A depth camera looks out through a window in the nose of a mobile robot and needs a firm stand on the base plate, one for each of 200 robots a year.
- Camera: 70 mm wide, 24 mm high, 24 mm deep, 70 g. Its back has two M3 threads 45 mm apart, and in the middle a round socket whose plug needs a 17 mm way through.
- Position: optical axis level and 62 mm above the base plate.
- Base plate: two M5 threads 45 mm apart, square to the view and centred under the camera. They lie 17 mm behind the plane of the camera's back.
- The aim must survive shocks from floor sills.
- The camera must be replaceable, and the stand's screws must be reached from above.

An upright face and a flat foot are all that is needed, so the stand is one strip of 3 mm steel, laser-cut and bent once. The camera is light; the thickness is there to hold its aim, and 3 mm over a height of 76 mm is stiff for 70 g.

The foot runs 27 mm back from the face, away from the camera, so its two M5 screws are open to a key from above. The strip is 70 mm wide, as wide as the camera, and ends 2 mm above it.

Two 3.4 mm holes take the camera's screws from behind. Between them a 17 mm hole lets the plug straight into the socket, so the camera sits flat on the face. Zinc plating is enough inside the covers.

CAD program (build123d, mm):

```python
"""Camera stand."""

from build123d import *

CLEARANCE = 25
WINDOW_AT = (-20, 92)
BASE_T = 5
BASE_TOP = CLEARANCE + BASE_T
DEPTH_CAMERA = (70, 24, 24)
DEPTH_CAMERA_SCREWS = 45
STAND_T, STAND_FOOT, STAND_SCREW_BACK = 3, 27, 17
PLUG_HOLE = 17
CLEAR = {3: 3.4, 4: 4.5, 5: 5.5, 6: 6.6, 8: 9, 10: 11}
X = (1, 0, 0)
Y = (0, 1, 0)
BOTH = (1, -1)


def aim(at, z_dir, x_dir=None):
    """The place at a point whose z looks along z_dir."""
    return Location(Plane(at, x_dir=x_dir or (Y if abs(z_dir[0]) == 1 else X), z_dir=z_dir))


def grid_of(width, length, x=0, y=0):
    """The corners of a rectangle, or the ends of a line if one side is 0."""
    return list(dict.fromkeys((x + i * width / 2, y + j * length / 2) for i in BOTH for j in BOTH))


def grid_x(width):
    return width / 2, -width / 2


def outline(points, mode=Mode.ADD):
    """A polygon that faces up, whichever way its points run."""
    area = sum(a[0] * b[1] - a[1] * b[0] for a, b in zip(points, [*points[1:], points[0]]))
    return Polygon(*(points if area > 0 else points[::-1]), align=None, mode=mode)


def folded(points, thickness, radius):
    """Section of bent sheet: points run along its outside, and the metal lies to their left."""
    path = [Vector(p) for p in points]
    ways = [(b - a).normalized() for a, b in zip(path, path[1:])]
    left = [Vector(-w.Y, w.X) for w in [ways[0], *ways, ways[-1]]]
    other = [p + (m + n) * (thickness / (1 + m.dot(n))) for p, m, n in zip(path, left, left[1:])]
    with BuildSketch() as section:
        outline([(p.X, p.Y) for p in path + other[::-1]])
        for p, q, a, b in zip(path[1:], other[1:], ways, ways[1:]):
            outer, inner = (p, q) if a.cross(b).Z > 0 else (q, p)
            fillet(section.vertices().sort_by_distance(outer)[0], radius + thickness)
            fillet(section.vertices().sort_by_distance(inner)[0], radius)
    return section.sketch


def stand(width, top, feet, holes, t=STAND_T):
    """Angle bracket: its face lies on y = 0 and looks along +y, its foot on z = 0 behind it."""
    with BuildPart() as part:
        with BuildSketch(Plane.YZ):
            add(folded([(-STAND_FOOT, 0), (0, 0), (0, top)], t, t))
        extrude(amount=width / 2, both=True)
        with Locations(*[(x, -STAND_SCREW_BACK, t) for x in grid_x(feet[0])]):
            Hole(feet[1] / 2, t)
        for d, points in holes:
            with Locations(*[aim((x, 0, z), Y) for x, z in points]):
                Hole(d / 2, t)
    return part.part


z = WINDOW_AT[1] - BASE_TOP

result = stand(DEPTH_CAMERA[0], z + 14, (DEPTH_CAMERA_SCREWS, CLEAR[5]), [(CLEAR[3], grid_of(DEPTH_CAMERA_SCREWS, 0, 0, z)), (PLUG_HOLE, [(0, z)])])
```
